Two lengthwise walls form the backbone of a drone's body and bound its payload and tank bays. Design one wall; its inner face is 125 mm from the centre line. y is aft of the wing's leading edge, z above the chord plane.

- It crosses six plywood frames. Front faces and thicknesses: y -347 (6), -190 (4), -4 (4), 165 (6, the main spar), 320 (6), 500 (6).
- A 34 mm carbon tube, which carries the wings, passes at y 142, z 8.
- The landing gear's block is screwed to the inner face with M6 at y 221.5 and 302.5, z -150 and -102. It pushes up with about 1,300 N at touchdown.
- Ledges 6 mm thick carry loose floors: tops at z -68 around y -85, and z 25 around y 62.
- Leads and hands must get through.
- A 63 mm hose for cooling air crosses the wall twice, at about 45 degrees: centred near y -82, z -118 and near y 401, z -44.
- The shells' inner faces bound it above and below.
- 100 a year.

I make it from one flat piece of 4 mm birch plywood, 873 mm long, laser-cut and varnished. It runs from 20 mm ahead of the first frame to the back of the last, and its edges follow the shells, to which they are glued.

The frames cross in half laps. The keel's slots open downward and end at z -20, so keel and frame each keep part of their depth. At the main spar the slot goes up to z 30. That takes more from the keel and leaves more of the spar, which runs out into the wing stubs and holds their ribs.

The tube passes through a 34.25 mm hole and is bonded there. Four 6.6 mm holes take the gear's screws: 1,300 N over four M6 in 4 mm wood is 13.5 MPa of bearing pressure. Each ledge has two tenons in mortises 60 mm apart, so its load does not hang on a butt joint. Nine windows with 12 mm corners save mass and let leads, hands and the air hose through.

The part in build123d (millimetres):

```python
"""Keel. The finished piece lies flat: its x is the brief's y (aft), its y is the brief's z (up), and its z is the thickness. One piece serves both sides.

In the functions for the shells, and in KEEL_X, x runs along the span; there y is aft and z up, as in the brief.
"""

import functools
import math
from build123d import *

CHORD_Z = 462
SIDES = (1, -1)  # port, starboard
ROOT_SECTION = (0, 470, 44, 24, 0.5, 0.32, 0.26, 1)
BODY_ROWS = [  # at even steps from the centre line to the wing root
    (-540, 800, 145, 193, 0.85, 0.39, 0.50, 1.8),
    (-523, 782, 138, 192, 0.85, 0.39, 0.50, 1.8),
    (-476, 714, 119, 186, 0.84, 0.39, 0.51, 1.8),
    (-392, 594, 93, 168, 0.80, 0.39, 0.52, 1.7),
    (-284, 510, 69, 135, 0.73, 0.39, 0.51, 1.5),
    (-168, 478, 54, 80, 0.63, 0.37, 0.46, 1.2),
    (-54, 471, 47, 38, 0.54, 0.34, 0.34, 1.05),
    ROOT_SECTION]
BODY_HALF = 420
EDGE = 0.8  # half the thickness of a trailing edge
BODY_WALL = 1.6
BOND = 0.15
FIT = 0.05
LAP = 16
PLY = 4
THICK = 6
NOSE_FRAME, BAY_FRAME, TANK_FRAME, MAIN_SPAR, REAR_SPAR, FIREWALL = (-347, THICK), (-190, PLY), (-4, PLY), (165, THICK), (320, THICK), (500, THICK)
KEEL_X = 125
KEEL_LAP = -20
SPAR_LAP = 30
SLOT_PLAY, HOLE_PLAY = 0.15, 0.25  # a side in slots, and on the diameter of bonded seats
PAYLOAD_Z = -64
DECK_Z = 29
TAB = 18
PAYLOAD_Y = -95
LEDGE_TENONS = 60
LEDGES = [(PAYLOAD_Y + 10, PAYLOAD_Z - PLY), (62, DECK_Z - PLY)]  # middle and top face
TUBE_Y = 142
TUBE_Z = 8
SOCKET_D = 34
BOW_Y = 262
BOW_TOP = 269
BOW_W = (72, 48)
GEAR_BOLTS = BOW_W[0] + 9  # the screws stand before and behind the landing gear's spring bow, which has no hole where it bends most
GEAR_BOLT_Z = (40, 88)
GEAR_PAD_FITTED = 3
GEAR_BLOCK_Z = BOW_TOP + GEAR_PAD_FITTED
CLEAR = {3: 3.4, 4: 4.5, 5: 5.5, 6: 6.6, 8: 9}


@functools.cache
def body_slopes():
    """Spanwise slopes of a fair curve through BODY_ROWS, level at the centre line and at the wing root."""
    slopes = [[0.0] * len(BODY_ROWS[0]) for _ in BODY_ROWS]
    for _ in range(40):
        for k in range(1, len(BODY_ROWS) - 1):
            slopes[k] = [(3 * (b - a) - p - q) / 4 for a, b, p, q in zip(BODY_ROWS[k - 1], BODY_ROWS[k + 1], slopes[k - 1], slopes[k + 1])]
    return slopes


@functools.cache
def centre(x):
    """The blended body, and beyond it the parallel wing stubs."""
    k, t = divmod(min(abs(x), BODY_HALF - 1e-9) / BODY_HALF * (len(BODY_ROWS) - 1), 1)
    k, slopes = int(k), body_slopes()
    return tuple((1 + 2 * t) * (1 - t) ** 2 * a + t * (1 - t) ** 2 * p + t * t * (3 - 2 * t) * b + t * t * (t - 1) * q
                 for a, b, p, q in zip(BODY_ROWS[k], BODY_ROWS[k + 1], slopes[k], slopes[k + 1]))


def outer_point(surface, x, u, side):
    """(y, height) at the fraction u of the chord; side is 1 above the chord plane and -1 below."""
    front, back, high, deep, nose, crest_up, crest_down, full = surface(x)
    size, crest, full = (high, crest_up, 1) if side > 0 else (deep, crest_down, full)
    g = (u / crest) ** nose * (1 - u) / (1 - crest) * math.exp((1 / (1 - crest) - nose / crest) * (u - crest))
    return front + (back - front) * u, (size - EDGE * crest) * g * full / (1 + g * (full - 1)) + EDGE * u


def point(surface, x, s, side, inset):
    """The same, inset square to the surface; s runs from 0 to 1 and crowds the points at the nose."""
    u = max(s * s, 1e-9)
    y, z = outer_point(surface, x, u, side)
    y1, z1 = outer_point(surface, x, u * 0.9999, side)
    y2, z2 = outer_point(surface, x + 0.01, u, side)
    run = math.hypot(y - y1, z - z1)
    ny, nz = (z1 - z) / run, (y - y1) / run
    inset *= math.hypot(1, ((y2 - y) * ny + (z2 - z) * nz) / 0.01)
    return y - ny * inset, z - nz * inset


def solve(beyond, low, high):
    """Where between low and high the test turns true."""
    for _ in range(28):
        middle = (low + high) / 2
        low, high = (low, middle) if beyond(middle) else (middle, high)
    return high


@functools.cache
def reach(surface, x, side, inset):
    """The values of s between which the inset face stands clear of the chord plane."""
    if inset <= 0:
        return 0, 1
    return solve(lambda s: point(surface, x, s, side, inset)[1] > 0, 0, 0.5), solve(lambda s: point(surface, x, s, side, inset)[1] < 0, 0.5, 1)


def level(surface, x, y, side, inset=0.0):
    """z of the face at x, y."""
    s = solve(lambda s: point(surface, x, s, side, inset)[0] > y, *reach(surface, x, side, inset))
    return side * (point(surface, x, s, side, inset)[1] + BOND / 2)


def ring(*runs):
    """A closed wire: a fair curve through each run of points, and straight lines between the runs."""
    edges = []
    for run, following in zip(runs, runs[1:] + runs[:1]):
        if len(run) > 1:
            edges.append(Edge.make_spline(run, parameters=list(range(len(run)))))
        edges.append(Edge.make_line(run[-1], following[0]))
    return Wire(edges)


def steps(a, b, count):
    return [a + (b - a) * k / count for k in range(count + 1)]


def place(origin, z, x=None):
    return (Plane(origin, x_dir=x, z_dir=z) if x else Plane(origin, z_dir=z)).location


def rounded(corners):
    """A face through corners (u, v, radius)."""
    with BuildSketch(mode=Mode.PRIVATE) as outline:
        with BuildLine():
            Polyline([c[:2] for c in corners], close=True)
        make_face()
        for u, v, radius in corners:
            if radius:
                fillet(outline.vertices().sort_by_distance((u, v, 0))[0], radius)
    return outline.face()


def window(u0, u1, v0, v1, radius=0):
    return rounded([(min(u0, u1), v0, radius), (max(u0, u1), v0, radius), (max(u0, u1), v1, radius), (min(u0, u1), v1, radius)])


def disc(u, v, d):
    return Face(Wire.make_circle(d / 2, Plane((u, v, 0))))


class Lines:
    """The room between the skins along a plate: across the span (u = x) or along the chord (u = y)."""

    def __init__(self, surface, wall, station, across):
        self.surface, self.inset, self.faces, self.across = surface, wall + FIT, (station[0], sum(station)), across

    def z(self, u, side):
        return side * min(side * level(self.surface, *((u, face) if self.across else (face, u)), side, self.inset) for face in self.faces)

    def end(self, inside, outside, height):
        """Where the room has shrunk to this height."""
        return solve(lambda u: self.z(u, 1) - self.z(u, -1) < height, inside, outside)

    def face(self, places):
        return Face(ring([Vector(u, self.z(u, -1)) for u in places], [Vector(u, self.z(u, 1)) for u in places[::-1]]))

    def spanwise(self, half=None):
        if half:
            return self.face(steps(-half, half, 84))
        half = self.end(0, solve(lambda x: self.surface(x)[0] > self.faces[0] - 5, 0, BODY_HALF), 2 * LAP + 6)
        return self.face([half * math.sin(t) for t in steps(-1.3, 1.3, 48)])

    def chordwise(self, back=None, front=None):
        nose, edge = self.surface(self.faces[1])[:2]
        front = front or self.end(nose + 60, nose, 14)
        back = back or self.end(nose + 60, edge, 5)
        return self.face([front + (back - front) * t ** 1.7 for t in steps(0.1, 1, 26)] if front < nose + 20 else steps(front, back, 26))

    def window(self, a, b, margin, sill=None):
        """A lightening hole from a to b that leaves this margin above, and below too unless it has a sill."""
        a, b = sorted((a, b))
        corners = [(a, sill or self.z(a, -1) + margin), (b, sill or self.z(b, -1) + margin), (b, self.z(b, 1) - margin), (a, self.z(a, 1) - margin)]
        radius = min(12, round(0.3 * min(corners[3][1] - corners[0][1], corners[2][1] - corners[1][1])))
        return rounded([(*corner, radius) for corner in corners])


def slot(station, lap, way):
    """Half of a half lap for the plate at this station, open upward (1) or downward (-1)."""
    return window(station[0] - SLOT_PLAY, sum(station) + SLOT_PLAY, *sorted((lap, way * 300)))


def plate(outline, thickness, cuts=(), tabs=()):
    with BuildPart() as part:
        with BuildSketch():
            add([outline, *tabs])
            if cuts:
                add(list(cuts), mode=Mode.SUBTRACT)
        extrude(amount=thickness)
    return part.part


def mortises(middle, pitch, top, thickness=PLY):
    return [window(u - TAB / 2 - SLOT_PLAY, u + TAB / 2 + SLOT_PLAY, top - thickness - SLOT_PLAY, top + SLOT_PLAY) for u in (middle - pitch / 2, middle + pitch / 2)]


KEEL = (KEEL_X, PLY)
KEEL_WINDOWS = [(-320, -210, -90, -58), (-300, -210, -22, 58), (-138, -22, -150, -81), (-172, -22, -50, 80), (18, 108, -142, 6), (18, 145, 46, 88), (188, 250, -72, 70), (266, 304, -72, 58),
                (345, 478, -108, 6)]
BLOCK_THREADS = [(s * GEAR_BOLTS / 2, z) for s in SIDES for z in GEAR_BOLT_Z]
GEAR_HOLES = [(BOW_Y + y, GEAR_BLOCK_Z - CHORD_Z + z) for y, z in BLOCK_THREADS]
AIR = Pos(0, 0, CHORD_Z)
X = Vector(1, 0, 0)
Y = Vector(0, 1, 0)


def across(station, hand=1, base=AIR):
    """The place of a plate that stands across the aircraft."""
    return base * place((0, sum(station) if hand > 0 else station[0], 0), -hand * Y, hand * X)


lines = Lines(centre, BODY_WALL, KEEL, False)
laps = [slot(frame, KEEL_LAP, -1) for frame in (NOSE_FRAME, BAY_FRAME, TANK_FRAME, REAR_SPAR, FIREWALL)] + [slot(MAIN_SPAR, SPAR_LAP, -1)]
holes = [window(*box, 12) for box in KEEL_WINDOWS] + [hole for y, top in LEDGES for hole in mortises(y, LEDGE_TENONS, top, THICK)]

result = plate(lines.chordwise(sum(FIREWALL), NOSE_FRAME[0] - 20), PLY, laps + holes + [disc(TUBE_Y, TUBE_Z, SOCKET_D + HOLE_PLAY)] + [disc(*at, CLEAR[6]) for at in GEAR_HOLES])
```
